- Job: joins a swivel castor to the suspension arm of a warehouse robot.
- Datum: the castor's swivel axis, on its top plate.
- Castor: plate 80 mm lengthwise by 100 across, four M8 holes at 60 x 80. It is changed from below.
- Arm: an upright steel plate running lengthwise, 52 to 71 mm outboard of the axis. It starts 35 mm ahead of the axis and has a downward step 42 mm behind it. Its lower edge can be cut to suit.
- The joint to the arm is permanent.
- Load: 2.65 kN upward at the wheel, which trails 20 mm from the axis in any direction; jolts of twice that.
- Dry, dusty floor.
- 600 a year.

The castor stands beside its arm, so this piece is a short cantilever. I cut it by laser from 10 mm S355, which welds well.

It is 84 mm long, so that its rear edge meets the arm's step. Across, it runs from 52 mm inboard to 80 mm outboard, 9 mm past the arm's outer face. That leaves a land for a weld along both sides of the arm; a pad that ended under the arm could be welded on one side only. The outboard corners are rounded to 15 mm.

The four holes are tapped M8 right through, so the castor's screws go in from below and need no nuts.

The weakest section runs through the outboard threads. With the wheel trailing inboard it sees 2.65 kN x 60 mm = 159 N m on 68 x 10² / 6 = 1,133 mm³, or 140 MPa. A double jolt gives 280, below the steel's 355.

CAD program (CadQuery, mm):

```python
"""Castor pad."""

import cadquery as cq

SIDES = (-1, 1)  # left, right
CASTOR_HOLES = (60, 80)
CASTOR_PAD = (84, 104, 10)
CASTOR_PAD_REACH, CASTOR_PAD_R = 80, 15  # outboard it runs on under the arm, which is welded to its top along both sides


def grid(length, width):
    return [(a * length / 2, b * width / 2) for a in SIDES for b in SIDES]


def castor_pad():
    """Outboard is +y."""
    length, width, thickness = CASTOR_PAD
    return (
        cq.Workplane("XY")
        .move(0, -width / 2)
        .rect(length, 2 * (width / 2 + CASTOR_PAD_REACH), centered=True)
        .extrude(thickness)
        .intersect(
            cq.Workplane("XY")
            .box(length, width / 2 + CASTOR_PAD_REACH, thickness, centered=(True, False, False))
            .translate((0, -width / 2, 0))
        )
        .edges("|Z and <Y")
        .fillet(3)
        .edges("|Z and >Y")
        .fillet(CASTOR_PAD_R)
    )


pad = (
    castor_pad()
    .cut(
        cq.Workplane("XY")
        .pushPoints(grid(*CASTOR_HOLES))
        .circle(8 / 2)
        .extrude(CASTOR_PAD[2])
    )
)

result = pad
```
